When a rover's suspension reaches the end of its travel, a lever runs against a soft pad. This part carries that pad. Eight are needed a year. Datum: the face of the bracket, with z toward the lever.

- Bracket: aluminium, 8 mm thick, with a 6 mm through hole. Nothing may stand out behind it.
- Pad: a PTFE ring, 11 mm outside, 7.1 mm in bore and 10 mm long. It must stay on, but be free to turn so that it wears evenly.
- Lever: touches the pad from z = 3 to z = 10, with up to 120 N sideways. It must never touch metal.
- No access for a tool once the lever is fitted.

With no access later, I want no thread that could loosen. The shank is 6.025 mm and is pressed into the 6 mm hole. At 7.8 mm long it stays just below the bracket's far face.

The body is 7 mm, so the ring turns on it with 0.1 mm of play, and its shoulder stops the pin at the right depth. It is 10.2 mm long, 0.2 mm more than the ring, so the head never clamps it. The head is 9 mm across: wide enough to keep the ring on, yet 1 mm inside the ring's surface all round, so the lever meets only PTFE.

The force acts 6.5 mm from the bracket. That gives 0.78 N m at the shank, or 36 MPa, which 7075 bears many times over. The pin is turned from bar in one piece.

The part in CadQuery (millimetres):

```python
"""Stop pin."""

import cadquery as cq

LEAD = 0.3  # chamfer on the head's rim; the shank's lead-in is 0.5
BRACKET_T = 8
PAD_L = 10
STOP_SHANK, STOP_GRIP, STOP_BODY, STOP_HEAD = 6, 0.025, 7, (9, 1.2)

STOP_NECK = PAD_L + 0.2

result = (
    cq.Workplane("XY", origin=(0, 0, 0.2 - BRACKET_T))
    .circle((STOP_SHANK + STOP_GRIP) / 2)
    .extrude(BRACKET_T - 0.2)
    .faces("<Z")
    .edges()
    .chamfer(0.5)
    .faces(">Z")
    .workplane()
    .circle(STOP_BODY / 2)
    .extrude(STOP_NECK)
    .faces(">Z")
    .workplane()
    .circle(STOP_HEAD[0] / 2)
    .extrude(STOP_HEAD[1])
    .faces(">Z")
    .edges()
    .chamfer(LEAD)
)
```
